This gear turns a steering horn with 1.77 N m, driven 4.1 times slower by a 10-tooth, module 0.4 pinion (shift 0.4) on an axis 10.36 mm away, whose teeth span heights -0.05 to 5.8 mm from the gear's underside. It runs in two 6 x 10 x 2.5 ball bearings, the lower at 0.2 to 2.7 on a fixed 6 mm post inside it, the upper at 7.75 to 10.25 slipped on over the top with a shaft seal above it; a wheel passes 3.6 mm from the axis between heights 5.8 and 7.5, and a sensor blade 2.54 mm across its sprung flats and 2.4 the other way reaches from 2.8 to 4.8. The horn has a 25-tooth, 5.9 mm spline socket 4 mm deep, stands above the case top at 11.4, takes an M3 screw and feels 88.5 N sideways; 10,000 a year, at low cost.

Two shapes are awkward to cut: a spline that ends against a thicker journal, and a blind square socket. Metal injection moulding forms both, and 10,000 a year can carry the mould. The blank is then turned, tapped, hobbed, case-hardened, ground at the bearing seats and plated.

The gear has 41 teeth, 17.2 mm across and 5.4 wide. Its underside holds the lower bearing in a 9.99 mm press seat, with a 0.3 mm relief above the inner ring. The socket beyond is 2.5 mm square with a wide lead-in for the blade.

A 6.8 mm hub clears the passing wheel and stops the upper bearing, which slips on a 5.99 mm journal. The 5.9 mm spline lets it pass. The spline is 4.5 mm long, of which 4.2 stands free.

At the spline's root, with the M3 hole inside, 1.77 N m gives about 66 MPa of shear.

The part in CadQuery (millimetres):

```python
"""Output gear."""

import math
import cadquery as cq

LEAD_IN = 0.2
WIDE_LEAD_IN = 0.3
STAGE_4 = {"module": 0.4, "pinion": 10, "wheel": 41}
PRESSURE_ANGLE, BACKLASH, DEDENDUM = 20, 0.01, 1.25
OUTPUT_FACE = 5.4
HUB_D = 6.8
HUB_H = 7.75
HUB_FILLET = 0.5
JOURNAL_H = 11.1
OUTPUT_CHAMFER = 0.2
JOURNAL_D = 5.99  # 6 g6: the MR106 slips on by hand
SPLINE_D, SPLINE_TEETH, SPLINE_L, SPLINE_CHAMFER = 5.9, 25, 4.5, 0.4  # standard 25T servo spline, for a horn's socket 4 deep
SPLINE_MODULE, SPLINE_SHIFT, SPLINE_ANGLE, DRAFT = 0.25, -0.6, 30, 0.25
HORN_THREAD, HORN_PITCH, HORN_DEPTH, HORN_DRILL_DEPTH = 3, 0.5, 5.5, 7  # M3 horn screw
BEARING_POCKET, SEAT_D, RELIEF_D, RELIEF_H = 2.7, 9.99, 8.8, 0.3  # 10 N6 for the MR106
SOCKET, SOCKET_DEPTH, SOCKET_DRILL_DEPTH = 2.5, 2, 3
OUTPUT_H = JOURNAL_H + SPLINE_L


def polar(radius, degrees):
    return (radius * math.cos(math.radians(degrees)), radius * math.sin(math.radians(degrees)))


def wheel_d(stage):
    return stage["module"] * (stage["wheel"] + 2)


def toothed(module, teeth, tip_d, shift=0, angle=PRESSURE_ANGLE, z=0):
    """Section of an involute gear with a tooth on +x."""
    pressure = math.radians(angle)
    pitch, tip = module * teeth / 2, tip_d / 2
    base, root = pitch * math.cos(pressure), pitch + module * (shift - DEDENDUM)
    thickness = module * (math.pi / 2 + 2 * shift * math.tan(pressure)) - BACKLASH

    def half(radius):
        roll = math.acos(min(base / radius, 1))
        return math.degrees(thickness / (2 * pitch) + math.tan(pressure) - pressure - math.tan(roll) + roll)

    foot, step = max(base, root), 360 / teeth
    flank = (foot + tip) / 2
    section = cq.Workplane("XY", origin=(0, 0, z)).moveTo(*polar(root, -half(foot)))
    for k in range(teeth):
        middle = k * step
        if root < foot:
            section = section.lineTo(*polar(foot, middle - half(foot)))
        section = (
            section
            .threePointArc(polar(flank, middle - half(flank)), polar(tip, middle - half(tip)))
            .threePointArc(polar(tip, middle), polar(tip, middle + half(tip)))
            .threePointArc(polar(flank, middle + half(flank)), polar(foot, middle + half(foot)))
        )
        if root < foot:
            section = section.lineTo(*polar(root, middle + half(foot)))
        section = section.threePointArc(polar(root, middle + step / 2), polar(root, middle + step - half(foot)))
    return section.close()


def wheel_section(stage):
    return toothed(stage["module"], stage["wheel"], wheel_d(stage))


def turned(*points):
    """Round piece from its half section (radius, z), in the plane XZ."""
    return cq.Workplane("XZ").polyline(points).close().revolve(360, (0, 0, 0), (0, 1, 0))


hub, journal, spline, seat = HUB_D / 2, JOURNAL_D / 2, SPLINE_D / 2, SEAT_D / 2
socket_z = BEARING_POCKET + RELIEF_H
tip = wheel_d(STAGE_4) / 2

gear = (
    wheel_section(STAGE_4)
    .extrude(OUTPUT_FACE)
    .cut(turned((tip - OUTPUT_CHAMFER, OUTPUT_FACE), (tip + OUTPUT_CHAMFER, OUTPUT_FACE - 2 * OUTPUT_CHAMFER), (tip + OUTPUT_CHAMFER, OUTPUT_FACE)))
    .union(turned((0, OUTPUT_FACE), (hub + (HUB_H - OUTPUT_FACE) * math.tan(math.radians(DRAFT)), OUTPUT_FACE), (hub, HUB_H), (journal, HUB_H), (journal, JOURNAL_H), (0, JOURNAL_H)))
    .edges(cq.selectors.BoxSelector((-hub - 1, -hub - 1, OUTPUT_FACE - 0.01), (hub + 1, hub + 1, OUTPUT_FACE + 0.01), boundingbox=True))
    .fillet(HUB_FILLET)
)

gear = gear.union(
    toothed(SPLINE_MODULE, SPLINE_TEETH, SPLINE_D, SPLINE_SHIFT, SPLINE_ANGLE, JOURNAL_H).extrude(SPLINE_L, taper=DRAFT)
).cut(
    turned((spline - SPLINE_CHAMFER, OUTPUT_H), (spline + SPLINE_CHAMFER, OUTPUT_H - 2 * SPLINE_CHAMFER), (spline + SPLINE_CHAMFER, OUTPUT_H))
)

# seat of the lower bearing, and the square socket that turns the sensor
socket_mouth = SOCKET + 2 * WIDE_LEAD_IN
gear = (
    gear
    .cut(turned((0, 0), (seat + LEAD_IN, 0), (seat, LEAD_IN), (seat, BEARING_POCKET), (RELIEF_D / 2, BEARING_POCKET), (RELIEF_D / 2, socket_z), (0, socket_z)))
    .cut(cq.Workplane("XY", origin=(0, 0, socket_z)).rect(SOCKET, SOCKET).extrude(SOCKET_DEPTH))
    .cut(cq.Workplane("XY", origin=(0, 0, socket_z)).circle(SOCKET / 2).extrude(SOCKET_DRILL_DEPTH))
    .cut(
        cq.Workplane("XY", origin=(0, 0, socket_z))
        .rect(socket_mouth, socket_mouth)
        .workplane(offset=WIDE_LEAD_IN)
        .rect(SOCKET, SOCKET)
        .loft(ruled=True)
    )
)

result = (
    gear
    .faces(">Z").workplane(origin=(0, 0, OUTPUT_H))
    .cskHole(HORN_THREAD, HORN_THREAD + 2 * LEAD_IN, 90, depth=HORN_DEPTH)
    .faces(">Z").workplane(origin=(0, 0, OUTPUT_H))
    .hole(HORN_THREAD - HORN_PITCH, HORN_DRILL_DEPTH)
)
```
